This is the output half of a robot-joint reducer's rotor. Heights are from the unit's back, angles from the first crank.

- Link at 84: pilots 160 outside, 62 inside (spigot 8 long). Around 60, 180 and 300 degrees: M8 on a 142 circle at ±9 and ±21, M10 on a 110 circle at ±10. One 6 mm dowel, radius 42, at 300.
- Three tapered bearings, 40 × 13.25, from 46 up, on radius 42 at 0, 120 and 240. Above them, gears 65.5 across, from 65 to 73.
- Main bearing inner ring: bore 140, from 45 to 60. Seal lip on 160 at 63.
- End plate at 22, whose crank bearings must line up with these within 0.004: six M10 × 25 screws on radius 50, ±12 degrees, reaching 15 in; 8 mm dowels on radii 38, 38, 37. The way there is through disc windows: radii 27 to 64, ±26 degrees, corners 9, orbiting 1.5.
- Pinion: neck 15.5, teeth 25.6 across from 64 to 75.

Stop torque 3,920 N m. 3,000 a year.

Flange, pillars and gear pockets in one piece suit a sand casting, and ductile iron takes the threads and the stop torque. It is turned, milled from both sides, then reamed and ground together with its end plate, because the crank bores must line up through both.

Three pillars reach down through the disc windows. Each is the window's outline drawn in by 2.5, which leaves 1 mm at full orbit. A 1 mm radius strengthens their roots.

The gears sit in pockets 70 across and 20 deep, about 2.3 clear of the teeth. A 3 mm wall remains at the rim. The seal's lip runs just below the pocket floor at 64, where the metal is solid.

The bearing seat is 140.02, a press fit, with a shoulder at 60. Circlip grooves in the crank bores stop the bearings at 59.25. The M10 threads for the end plate are 18 deep, so the screws don't bottom.

The part in build123d (millimetres):

```python
"""Carrier."""

from math import cos, radians, sin, tan
from build123d import *

CRANKS = 3
CRANK_R = 42
ECCENTRICITY = 1.5
SECTOR = 360 / CRANKS
CRANK_ANGLES = [k * SECTOR for k in range(CRANKS)]
PILLAR_ANGLES = [a + SECTOR / 2 for a in CRANK_ANGLES]
EDGE = 0.5  # lead-in on bores, seats and outer edges
SMALL_EDGE = 0.3
ROOT = 0.4  # radius at the foot of a turned shoulder
PIN_L = 22
RING_Z0 = 23
RING_Z1 = RING_Z0 + PIN_L
WINDOW_R0, WINDOW_R1, WINDOW_HALF, WINDOW_CORNER = 27, 64, 26, 9
PILLAR_GAP = ECCENTRICITY + 1
MAIN_BORE = 140
MAIN_W = 15
MAIN_SEAT_D = MAIN_BORE + 0.02  # m5, pressed into the inner rings
CARRIER_D, FACE_Z = 160, 84
SHOULDER_Z = RING_Z1 + MAIN_W
DISC_ROOM = 1  # between the discs and each half of the carrier
UNDER_Z = RING_Z1 + DISC_ROOM
PILLAR_Z = RING_Z0 - DISC_ROOM
PILLAR_ROOT = 1
POCKET_D = 70
POCKET_Z = 64  # the floor under the gears
PILOT_D, PILOT_Z = 62, 74  # H7 pilot for the output link
RECESS_D = 52
CENTRE_HOLE = 36
OUTER_THREAD = (8, 1.25, 14, 71, (-21, -9, 9, 21))
INNER_THREAD = (10, 1.5, 18, 55, (-10, 10))
OUTPUT_PIN_D, OUTPUT_PIN_DEPTH, OUTPUT_PIN_R = 6, 10, 42  # H7, for an ISO 8734 dowel
TAP_RUNOUT = 3  # pitches drilled below a thread
REAM_RUNOUT = 1.5
DRILL_POINT = 140
MOUTH = 0.2  # countersink of tapped, reamed and bolt holes
SCREW_D = 10
SCREW_PITCH = 1.5
SCREW_R = 50
SCREW_ANGLES = (-12, 12)
SCREW_THREAD_DEPTH = 18
DOWEL_D = 8
DOWEL_DEPTH = 12
DOWEL_RADII = (38, 38, 37)  # one stands further in, so that the pair goes together only as it was ground
DOWEL_SPARE = 2  # reamed past the dowel's end
TAPER_OD = 40
TAPER_T = 13.25
CUP_SEAT_D = TAPER_OD - 0.02  # N6, so that the cups don't shift when the torque reverses; circlip and cone hold them along the axis
BORE_CLIP_T, BORE_GROOVE_D, BORE_GROOVE_W = 1.75, 42.5, 1.85  # DIN 472, 40; the front grooves have 3 of land for the standard's 3.8, under a quarter of the ring's load
FRONT_CLIP_Z = UNDER_Z + TAPER_T


def polar(r, angle):
    return r * cos(radians(angle)), r * sin(radians(angle))


def clusters(r, angles):
    """The same places at each of the three pillars."""
    return [polar(r, middle + a) for middle in PILLAR_ANGLES for a in angles]


CRANK_PLACES = [polar(CRANK_R, a) for a in CRANK_ANGLES]
SCREW_PLACES = clusters(SCREW_R, SCREW_ANGLES)
DOWEL_PLACES = [polar(r, a) for r, a in zip(DOWEL_RADII, PILLAR_ANGLES)]
OUTPUT_PIN_PLACE = polar(OUTPUT_PIN_R, PILLAR_ANGLES[-1])


def section(corners):
    """Half section of a turned piece from (r, z) corners; a third number is a chamfer or, if negative, a radius."""
    with BuildSketch() as half:
        with BuildLine():
            Polyline(*[c[:2] for c in corners], close=True)
        make_face()
        for r, z, size in (c for c in corners if len(c) == 3):
            corner = half.vertices().sort_by_distance((r, z, 0))[0]
            if size > 0:
                chamfer(corner, size)
            else:
                fillet(corner, -size)
    return Plane.XZ * half.sketch


def blind_hole(d, depth, drill_d, drill_depth):
    """Half section of a tapped or reamed hole from z = 0 down, with its countersink and the drill's point."""
    point = drill_d / 2 / tan(radians(DRILL_POINT / 2))
    return section([(0, 0), (d / 2 + MOUTH, 0), (d / 2, -MOUTH), (d / 2, -depth), (drill_d / 2, -depth), (drill_d / 2, -drill_depth), (0, -drill_depth - point)])


def tapped_hole(d, pitch, depth):
    with BuildPart() as hole:
        revolve(blind_hole(d, depth, tap_drill(d, pitch), depth + TAP_RUNOUT * pitch), Axis.Z)
    return hole.part


def dowel_hole(d, depth):
    with BuildPart() as hole:
        revolve(blind_hole(d, depth, ream_drill(d), depth + REAM_RUNOUT), Axis.Z)
    return hole.part


def tap_drill(d, pitch):
    return round(d - pitch + 0.01, 1)


def ream_drill(d):
    return round(d - 0.2, 1)


def window(inset=0.0):
    """A disc's window about +x; inset, the pillar that passes through it."""
    with BuildSketch() as shape:
        Circle(WINDOW_R1 - inset)
        Circle(WINDOW_R0 + inset, mode=Mode.SUBTRACT)
        with Locations((inset / sin(radians(WINDOW_HALF)), 0)):
            Polygon((0, 0), polar(2 * WINDOW_R1, -WINDOW_HALF), polar(2 * WINDOW_R1, WINDOW_HALF), align=None, mode=Mode.INTERSECT)
        fillet(shape.vertices(), WINDOW_CORNER - inset)
    return shape.sketch


def crank_bore(z0, z1, groove_z):
    """The room for a tapered bearing's cup from z0 to z1, with its lead-ins and circlip groove."""
    r, groove = CUP_SEAT_D / 2, BORE_GROOVE_D / 2
    with BuildPart() as bore:
        revolve(section([(0, z0), (r + EDGE, z0), (r, z0 + EDGE), (r, groove_z), (groove, groove_z), (groove, groove_z + BORE_GROOVE_W),
                         (r, groove_z + BORE_GROOVE_W), (r, z1 - EDGE), (r + EDGE, z1), (0, z1)]), Axis.Z)
    return bore.part


FRONT_GROOVE_Z = FRONT_CLIP_Z + BORE_CLIP_T - BORE_GROOVE_W

with BuildPart() as carrier:
    revolve(section([
        (CENTRE_HOLE / 2, UNDER_Z, EDGE), (MAIN_SEAT_D / 2, UNDER_Z, EDGE), (MAIN_SEAT_D / 2, SHOULDER_Z, -ROOT),
        (CARRIER_D / 2, SHOULDER_Z, EDGE), (CARRIER_D / 2, FACE_Z, SMALL_EDGE), (PILOT_D / 2, FACE_Z, EDGE), (PILOT_D / 2, PILOT_Z, -ROOT),
        (RECESS_D / 2, PILOT_Z), (RECESS_D / 2, POCKET_Z, -ROOT), (CENTRE_HOLE / 2, POCKET_Z)]), Axis.Z)
    # Gear pockets
    with BuildSketch(Plane.XY.offset(POCKET_Z)):
        with Locations(*CRANK_PLACES):
            Circle(POCKET_D / 2)
    extrude(amount=FACE_Z - POCKET_Z, mode=Mode.SUBTRACT)
    # Pillars
    with BuildSketch(Plane.XY.offset(PILLAR_Z)):
        with PolarLocations(0, CRANKS, PILLAR_ANGLES[0]):
            add(window(PILLAR_GAP))
    extrude(amount=UNDER_Z - PILLAR_Z)
    underside = carrier.faces().filter_by(Plane.XY).group_by(Axis.Z)[1][0]
    fillet([e for w in underside.inner_wires() if len(w.edges()) > 1 for e in w.edges()], PILLAR_ROOT)
    # Crank bores, and the pillars' threads and dowel holes
    with Locations(*CRANK_PLACES):
        add(crank_bore(UNDER_Z, POCKET_Z, FRONT_GROOVE_Z), mode=Mode.SUBTRACT)
    with Locations(*[Location((x, y, PILLAR_Z), (180, 0, 0)) for x, y in SCREW_PLACES]):
        add(tapped_hole(SCREW_D, SCREW_PITCH, SCREW_THREAD_DEPTH), mode=Mode.SUBTRACT)
    with Locations(*[Location((x, y, PILLAR_Z), (180, 0, 0)) for x, y in DOWEL_PLACES]):
        add(dowel_hole(DOWEL_D, DOWEL_DEPTH + DOWEL_SPARE), mode=Mode.SUBTRACT)
    # Output threads and the output link's dowel hole
    for d, pitch, depth, r, angles in (OUTER_THREAD, INNER_THREAD):
        with Locations(*[(x, y, FACE_Z) for x, y in clusters(r, angles)]):
            add(tapped_hole(d, pitch, depth), mode=Mode.SUBTRACT)
    with Locations((*OUTPUT_PIN_PLACE, FACE_Z)):
        add(dowel_hole(OUTPUT_PIN_D, OUTPUT_PIN_DEPTH), mode=Mode.SUBTRACT)

result = carrier.part
```
